Four track rollers in each valve drive sit at the end of their axles and need a cap to hold them on: 240 caps a year.

Datum is the outer face of the roller's inner ring. That ring is 25 mm in bore and 36 outside, and the cap has to clamp it. The outer ring starts right outside it and must turn freely. The axle ends 0.3 mm below the datum, with an M5 thread in its centre that is also the end of a grease passage, so the joint has to close it.

The roller runs in a groove of a steel side frame. The groove's floor is 4.5 mm beyond the datum and flat for 22 mm each side of the roller's centre. On the two lower rollers the caps also keep the moving crosspiece centred between the frames, so they may rub on that floor, over 82 mm of stroke at 50 mm/s. Nothing harder than the cap may touch it.

The cap is a clamp and, on the lower rollers, a sliding guide as well. Bronze CuSn12 does both: it holds the ring and can rub on the steel groove without scoring it. Using it for all four keeps one part.

It is a disc of 36 mm diameter, the same as the inner ring, so it covers the whole clamping face and stays off the turning outer ring. At 4 mm thick it leaves 0.5 mm to the groove's floor, which is the crosspiece's sideways play at each end. The outer edge has a 0.5 mm chamfer so that it slides and does not scrape.

One countersunk M5 screw holds it. The countersink opens to 11.8 mm for an 11.2 mm head, which sinks the head 0.3 mm below the face, so only bronze can reach the frame. Thread lock on the screw also seals the grease passage. The disc is turned, countersunk and parted from bar.

CAD program (OpenSCAD, mm):

```openscad
// Roller cap.

$fn = 96;

SCREW = 5;
CLEARANCE = 5.5;
CSINK = 2.24;  // ISO 10642 head, in diameters
BREAK = 0.5;
CAP_D = 36;
CAP_T = 4;
CAP_SUNK = 0.3;

lead = (CSINK * SCREW - CLEARANCE) / 2 + CAP_SUNK;  // 45 degree countersink

rotate_extrude()
    polygon([
        [CLEARANCE / 2, 0],
        [CAP_D / 2, 0],
        [CAP_D / 2, CAP_T - BREAK],
        [CAP_D / 2 - BREAK, CAP_T],
        [CLEARANCE / 2 + lead, CAP_T],
        [CLEARANCE / 2, CAP_T - lead]
    ]);
```
